Please design the playing surface that is glued on a guitar's neck. Datum: the nut's face, on the centre line, measuring toward the body.

- The neck's top is flat. It is 43 mm wide at the datum, widens by 20 mm over 635 mm, and ends at 455 mm. The board may overhang it by up to 10 mm.
- Two 2 mm steel pins stand 2 mm out of the neck: at 18 mm, 9 mm to the bass side, and at 429 mm, 9 mm to the treble side.
- 22 frets lie at 635 x (1 - 2^(-n/12)) mm. Their wire is curved to 254 mm radius, with a barbed tang 0.6 mm wide and 1.5 mm deep.
- Nine bird-shaped markers, 2 mm thick with 0.8 mm tip radii, sit behind frets 3, 5, 7, 9, 12, 15, 17, 19 and 21, to the outlines supplied.

Fingers and sweat wear it daily. We need 6,000 a year.

The board must hold the frets by their tangs and survive fingers, so it is rosewood, routed to the frets' 254 mm radius.

It is 5.5 mm thick in the middle. At the wide end the radius takes 1.6 mm off the edges, and a 1.8 mm fret slot still leaves about 2 mm of wood there. The slots are sawn 0.55 mm wide, so the 0.6 mm tang is pressed in and its barbs bite. They are 0.3 mm deeper than the tang, so that the fret's crown seats on the wood.

The marker pockets are 2 mm deep with 0.12 mm of room all round for glue. Their tips are round, as the cutter leaves them.

The board is 463.5 mm long and overhangs the neck by 8.5 mm, which carries the last fret. Its two corners there are rounded to 2 mm. The pin holes are 1.95 mm for a light press fit and 2.5 mm deep, so the pins never hold the board off its glue. Both lie clear of slots and pockets.

CAD program (FreeCAD, mm):

```python
"""Fretboard.

The nut's face is at y = 635, and y falls toward the body; x points to the treble side, and the neck's top is at z = 3.
"""

import FreeCAD as App
import Part
from FreeCAD import Vector

SCALE, FRETS = 635, 22
NUT_W = 43
OCTAVE_W = 53
BOARD_TOP, BOARD_T, BOARD_R, BOARD_END = 8.5, 5.5, 254, 171.5  # thickness and radius
NECK_Z = BOARD_TOP - BOARD_T
FRET_SLOT = (0.55, 1.8)
BOARD_PINS = ((9, 206), (-9, 617))
PIN_UP = 2
PIN_HOLE = 1.95  # a light press fit in the wood
BIRD_T, BIRD_PLAY = 2, 0.12
BIRD_R = 0.8  # the birds' tips take the cutter's radius
BIRDS = {
    3: [(-13, 1.3), (-6, -3.8), (-1, -2.8), (0.8, -6.4), (1.6, -3.3), (5, -4), (12, 2.3), (5, -2), (1.6, -0.5), (0.5, 9), (-0.6, 0.5), (-5.5, -2)],
    5: [(-17, -0.3), (-11, -4), (0.5, -4.2), (2.2, -8), (3, 0), (5.6, -0.4), (9.6, 10), (5, 1.6), (1.8, 1), (1.4, 9.3), (0.7, -1), (-9, -1.3)],
    7: [(-9.3, 5.5), (-5, 1.2), (-1.8, -1), (-2, -5), (0, -7), (-1, -3.5), (1.8, 1), (2, 9), (0.8, 2.5), (-1.5, 1)],
    9: [(-14.5, 5), (-12.5, 0.5), (-7.5, -4.4), (-1, -3), (1.8, -7.6), (7.8, -1.8), (3.2, -4), (1.8, -1.5), (2.8, 7.2), (1, -0.3), (-7, -1.5)],
    12: [(-15.3, -3), (-15, -4.7), (-4, -3.6), (-0.8, -5.3), (1, -4.2), (14.5, -4.7), (15, -3), (6, -0.3), (0.8, 0), (1.5, 6.5), (0.2, 6.5), (-0.7, 0), (-6, 0)],
    15: [(-11, -0.7), (-8, -1.8), (-2.5, -1.6), (-2.8, -4.6), (-0.5, -2), (4.5, -2.8), (10.5, -1), (0.8, -1.2), (0.7, 2), (3.5, 4.8), (1, 5.3), (-1, -0.5)],
    17: [(-6.3, 4.3), (-5.3, 1), (-6.5, 0), (-5.3, -3), (-3, -1), (1.5, 0), (5, -1.2), (4.8, 0.2), (-0.5, 0.7)],
    19: [(-6.7, 1.2), (-5.3, -1), (-0.5, -0.8), (0, -3.4), (0.3, -0.8), (3, -0.8), (3.7, 0), (0.5, 0), (0.2, 3.6), (-0.3, 0)],
    21: [(-7, 2), (-7, -0.2), (-2, -0.5), (2, -1.8), (2.5, -0.3), (5, 0.3), (5.3, 1.8), (3, 1), (-1, 2)]}


def fret_y(n):
    return SCALE * 2 ** (-n / 12)


def half_width(y):
    return NUT_W / 2 + (OCTAVE_W - NUT_W) * (SCALE - y) / SCALE


def bird_at(n):
    return Vector(0, (fret_y(n) + fret_y(n - 1)) / 2, BOARD_TOP - BIRD_T)


def neck_plan(start, end):
    return [(s * half_width(y), y) for s, y in ((-1, start), (1, start), (1, end), (-1, end))]


def polygon_face(points):
    return Part.Face(Part.makePolygon(points + points[:1]))


axis_z = BOARD_TOP - BOARD_R
barrel = Part.makeCylinder(BOARD_R, SCALE - BOARD_END)
barrel.Placement = App.Placement(Vector(0, BOARD_END, axis_z), App.Rotation(Vector(1, 0, 0), -90))

board = polygon_face([Vector(x, y, NECK_Z) for x, y in neck_plan(BOARD_END, SCALE)])
board = board.extrude(Vector(0, 0, 2 * BOARD_T))
end_corners = [
    e for e in board.Edges
    if e.BoundBox.ZLength > BOARD_T and e.CenterOfMass.y < BOARD_END + 1
]
board = board.makeFillet(2, end_corners).common(barrel)

slots = []
for n in range(1, FRETS + 1):
    y0, y1 = fret_y(n) - FRET_SLOT[0] / 2, fret_y(n) + FRET_SLOT[0] / 2
    z0, z1 = BOARD_TOP - FRET_SLOT[1], BOARD_TOP + FRET_SLOT[1]
    slot = polygon_face([Vector(0, y0, z0), Vector(0, y1, z0), Vector(0, y1, z1), Vector(0, y0, z1)])
    slot.rotate(Vector(0, 0, axis_z), Vector(0, 1, 0), -10)
    slots.append(slot.revolve(Vector(0, 0, axis_z), Vector(0, 1, 0), 20))
board = board.cut(slots)

for n, points in BIRDS.items():
    outline = polygon_face([Vector(x, y, 0) for x, y in points])
    bird = outline.makeOffset2D(BIRD_R + BIRD_PLAY).extrude(Vector(0, 0, 2 * BIRD_T))
    bird.translate(bird_at(n))
    board = board.cut(bird)

pins = [Part.makeCylinder(PIN_HOLE / 2, PIN_UP + 0.5, Vector(x, y, NECK_Z)) for x, y in BOARD_PINS]
board = board.cut(pins)

result = board
Part.show(result)
```
